Design the pivot on which a torque link swings. The link keeps a gear reducer from turning, and its far end is held at a fixed steel lug.

The link is 12 mm thick, with an eye of 36.3 mm bore. Taking the lug's face as zero, the middle of the link lies nominally 11 mm out, but welding errors can move it 5 mm either way. It must find its own place, swing freely and never come off.

The lug is 20 mm thick and tapped M20 right through. An M20 x 50 bolt with a 4 mm spring washer is to be used. The link pulls or pushes with up to 11.7 kN, square to the bolt, while the shaft makes only small movements. Grinding dust is about. One per machine, 120 a year.

If the bolt clamped the link itself, the link could neither swing nor slide. So the bolt clamps only this bush against the lug, and the link rides on it.

The sleeve is 36 mm across, 0.3 mm smaller than the eye, and 22 mm long. With a 12 mm link that leaves the 5 mm of travel each way. A flange of 50 mm diameter and 5 mm thickness overlaps the eye by almost 7 mm all round and keeps the link on. At 27 mm overall, the bolt still has 19 mm of thread in the lug.

With the link at its outermost, the load acts 16 mm from the lug: 187 N m, or about 46 MPa in the sleeve around its 21 mm bore. Pressure in the eye is 11,700 / (36 × 12) = 27 MPa. C45 takes both. The bush is turned and drilled from bar in one simple shape.

The part in CadQuery (millimetres):

```python
"""Lug bush."""

import cadquery as cq

CLEAR = {3: 3.4, 5: 5.5, 6: 6.6, 8: 9, 10: 11, 12: 13.5, 16: 17.5, 20: 21}
EDGE_BREAK = 0.5
BUSH_D, BUSH_FLANGE_D, BUSH_LENGTH = 36, 50, 27
LUG_SLEEVE = 22

sleeve = LUG_SLEEVE

result = (
    cq.Workplane("XY")
    .circle(BUSH_D / 2)
    .extrude(sleeve)
    .faces("<Z")
    .edges()
    .chamfer(EDGE_BREAK)
    .union(
        cq.Workplane("XY", origin=(0, 0, sleeve))
        .circle(BUSH_FLANGE_D / 2)
        .extrude(BUSH_LENGTH - sleeve)
    )
    .faces(">Z")
    .workplane(origin=(0, 0, BUSH_LENGTH))
    .hole(CLEAR[20])
)
```
